Each wound tooth of a 200 V motor needs its coil kept off the iron, by one piece at either end; with twelve teeth that makes 480,000 pieces a year. The tooth is 5.6 mm wide, its core 17 mm long, and its slot runs from 19.6 to 31.5 mm from the motor's axis, with the next tooth's share beginning at 15° to the centre line. Paper 0.13 mm thick already lies on the slot's iron. The coil is 0.5 mm wire, built up 3.6 mm. A circuit board lies parallel to the core's end, 4.8 mm off it, and the wire's ends go to two 0.8 mm pins with 0.86 mm knurled feet, on the centre line at 19.3 and 31.65 mm. Everything is later potted in epoxy.

Thin walls, pin sockets and 480,000 pieces a year mean injection moulding. PBT with 30 % glass is stiff enough for winding tension, and the V0 grade suits live copper.

Each piece lines the slots 8.3 mm deep, so two of them meet with 0.4 mm to spare in the 17 mm core; the paper covers that joint. The liners are 1 mm thick and stand 0.15 mm off the iron, which leaves room for the paper. They lean 0.5° for the mould.

A 0.9 mm bridge crosses the tooth, its edges rounded 0.6 mm so that the wire isn't bent sharply. Guides 3.4 mm high keep the turns in place at both ends of the slot, save the top ones at the outer end. They include posts for the pins, with 0.8 mm holes that grip the knurls and a 1 mm floor.

The coil rises 0.9 + 3.6 = 4.5 mm. Two rests of 4.8 mm therefore carry the board just clear of it. They stand in line with the outer guide, and hold back the turns that rise 4.5 - 3.4 = 1.1 mm above it.

CAD program (FreeCAD, mm):

```python
"""Insulator. Caps one end of a tooth (z = 0) and lines half the length of both slots."""

import math
import FreeCAD as App
import Part
from FreeCAD import Vector

TEETH = 12
TOOTH_W = 5.6
NECK_Y = 19.6
SLOT_Y = 31.5
LINER_T, LINER_L, LINER_PLAY, LINER_DRAFT = 1, 8.3, 0.15, 0.5
CAP_T, GUIDE_H, REST_H = 0.9, 3.4, 4.8
COIL_GAP = 0.3
PIN_AT = (19.3, 31.65)
PIN_D = 0.8
PIN_FLOOR = 1
PIN_POST = 1.25


def both_sides(points):
    """Corners of the right half, followed by their mirror images."""
    return points + [(-x, *rest) for x, *rest in reversed(points) if x]


def slope(angle):
    return math.tan(math.radians(angle))


def figure(corners, z=0, inset=0):
    """A level wire through corners (x, y), rounded where a radius follows, its sides moved in by inset."""
    if sum(a[0] * b[1] - a[1] * b[0] for a, b in zip(corners, corners[1:] + corners[:1])) < 0:
        corners = corners[::-1]
    bends = []
    for trio in zip(corners[-1:] + corners[:-1], corners, corners[1:] + corners[:1]):
        before, corner, after = [Vector(c[0], c[1], z) for c in trio]
        n1 = Vector(0, 0, 1).cross((corner - before).normalize())
        n2 = Vector(0, 0, 1).cross((after - corner).normalize())
        inward = (n1 + n2) * (1 / (1 + n1.dot(n2)))
        if len(trio[1]) == 3:
            centre = corner + inward * trio[1][2]
            radius = trio[1][2] - inset
            middle = (n1 + n2).normalize()
            bends.append([centre - n * radius for n in (n1, middle, n2)])
        else:
            bends.append([corner + inward * inset])
    edges = []
    for bend, following in zip(bends, bends[1:] + bends[:1]):
        if len(bend) == 3:
            edges.append(Part.Arc(*bend).toShape())
        edges.append(Part.LineSegment(bend[-1], following[0]).toShape())
    return Part.Wire(edges)


def drafted(corners, amount, angle):
    """A level figure drawn up or down by amount, its sides leaning in by angle."""
    end = figure(corners, amount, abs(amount) * slope(angle))
    return Part.makeLoft([figure(corners), end], True, True)


SECTOR = 180 / TEETH
LINER_X = TOOTH_W / 2 + LINER_PLAY
COIL_X = LINER_X + LINER_T
COIL_Y = (NECK_Y + LINER_T, SLOT_Y - LINER_PLAY - LINER_T)


def slot_edge(y):
    """How far from the tooth's middle the winding may go at y."""
    return y * slope(SECTOR) - COIL_GAP


PINS = [(0, y) for y in PIN_AT]
INNER_GUIDE = both_sides([(PIN_POST, PIN_AT[0] - PIN_POST, 0.6), (PIN_POST, NECK_Y), (slot_edge(NECK_Y), NECK_Y), (slot_edge(NECK_Y), COIL_Y[0])])
YOKE_PLATE = both_sides([(slot_edge(COIL_Y[1]), COIL_Y[1]), (slot_edge(COIL_Y[1]), SLOT_Y + 0.8), (3, SLOT_Y + 1.8)])
OUTER_GUIDE = both_sides([YOKE_PLATE[0], (YOKE_PLATE[0][0], SLOT_Y), (PIN_POST, SLOT_Y), (PIN_POST, PIN_AT[1] + PIN_POST, 0.6)])
RESTS = [[(side * x, y) for x, y in [(1.5, COIL_Y[1]), (3.2, COIL_Y[1]), (3.2, SLOT_Y), (1.5, SLOT_Y)]] for side in (-1, 1)]

low, high = COIL_Y
back = high + LINER_T
liner = [(LINER_X, NECK_Y), (slot_edge(NECK_Y), NECK_Y), (slot_edge(NECK_Y), low), (COIL_X, low), (COIL_X, high),
         (slot_edge(high), high), (slot_edge(high), back), (LINER_X, back, 0.4)]
solids = []
for side in (-1, 1):
    solids.append(drafted([(side * x, *rest) for x, *rest in liner], -LINER_L, LINER_DRAFT))

# bridge over the tooth
bridge = Part.Face(figure(both_sides([(COIL_X, 0), (COIL_X - 0.02, CAP_T, 0.6)])))
bridge.rotate(Vector(0, 0, 0), Vector(1, 0, 0), 90)
bridge.translate(Vector(0, low - 0.5, 0))
solids.append(bridge.extrude(Vector(0, high - low + 1, 0)))

# guides with the pins' posts, plate on the yoke, and the two rests of the board
for outline, height in ((INNER_GUIDE, GUIDE_H), (YOKE_PLATE, CAP_T), (OUTER_GUIDE, GUIDE_H), *[(rest, REST_H) for rest in RESTS]):
    solids.append(drafted(outline, height, LINER_DRAFT))

insulator = solids[0].multiFuse(solids[1:]).removeSplitter()
for x, y in PINS:
    insulator = insulator.cut(Part.makeCylinder(PIN_D / 2, GUIDE_H - PIN_FLOOR, Vector(x, y, PIN_FLOOR)))

result = insulator
Part.show(result)
```
